A folding hand crank racks a circuit breaker in and out, and is stowed inside the cradle. The shank is the link that enters the racking socket.

- Socket: hexagon, 10.2 across flats, 14 deep.
- Torque: 10 N m.
- The crank's arm is 4 thick and 10 wide, and hinges on the shank by a 4 mm pin. Its end reaches 5 beyond the pin and has one square corner, which must stop it from folding the wrong way.
- In use the arm stands at 90° and sweeps a radius of 80. With the breaker isolated, its nose lies in that sweep, 70.5 in front of the socket's mouth.
- Stowed, shank and arm lie in line with the pin upright. The shank passes a window 12 wide and 10.4 high, 72 to 74.5 behind the pin. A shaft crosses 5.5 above the shank's axis.
- 2,000 a year, used indoors.

The socket asks for a hexagon, and hexagon bar of 10 across flats already has that shape. So the shank is sawn from free-cutting steel bar, slotted, cross drilled and zinc plated.

The length comes from the breaker's nose. The shank reaches 97 from the pin. With 14 in the socket, the pin stands 83 in front of its mouth and the arm's near edge 78, so the arm passes the nose with 7.5 to spare. Stowed, the same length reaches 22.5 beyond the window.

The slot is 4.2 wide and lies parallel to two flats; the pin's hole of 4.1 goes through them. With the pin upright these flats face up and down, so the shank passes 0.5 under the shaft. Turned corner up, it would hit it. The slot's floor is 5.1 from the pin, so the arm's square corner cannot pass it.

The ears beside the slot are only 2.9 thick. The torque loads each with about 10 N m / 6 mm = 1.7 kN, which is to be tested.

CAD program (CadQuery, mm):

```python
"""Crank shank, along +Z from the pin's axis toward the socket; the pin lies along Y, which is upright when stowed."""

import math
import cadquery as cq

PLAY = 0.2  # the slot's play on the arm; half as much is left at its floor
# The stowed crank's ends and its two pins, from front to rear in the cradle
CRANK_Y = (-31, 225)
CRANK_PINS_Y = (48, 128)
CRANK_T, CRANK_EYE_R = 4, 5
CRANK_SLOT, CRANK_SLOT_DEPTH = CRANK_T + PLAY, 2 * CRANK_EYE_R + PLAY / 2

base = cq.Workplane("XY", origin=(0, 0, -CRANK_EYE_R))
slot = base.rect(12, CRANK_SLOT).extrude(CRANK_SLOT_DEPTH)
pin_hole = cq.Workplane("XZ").circle(4.1 / 2).extrude(6, both=True)

shank = (
    base.polygon(6, 2 * 10 / math.sqrt(3))
    .extrude(CRANK_Y[1] - CRANK_PINS_Y[1] + CRANK_EYE_R)
    .cut(slot)
    .cut(pin_hole)
)

result = shank
```
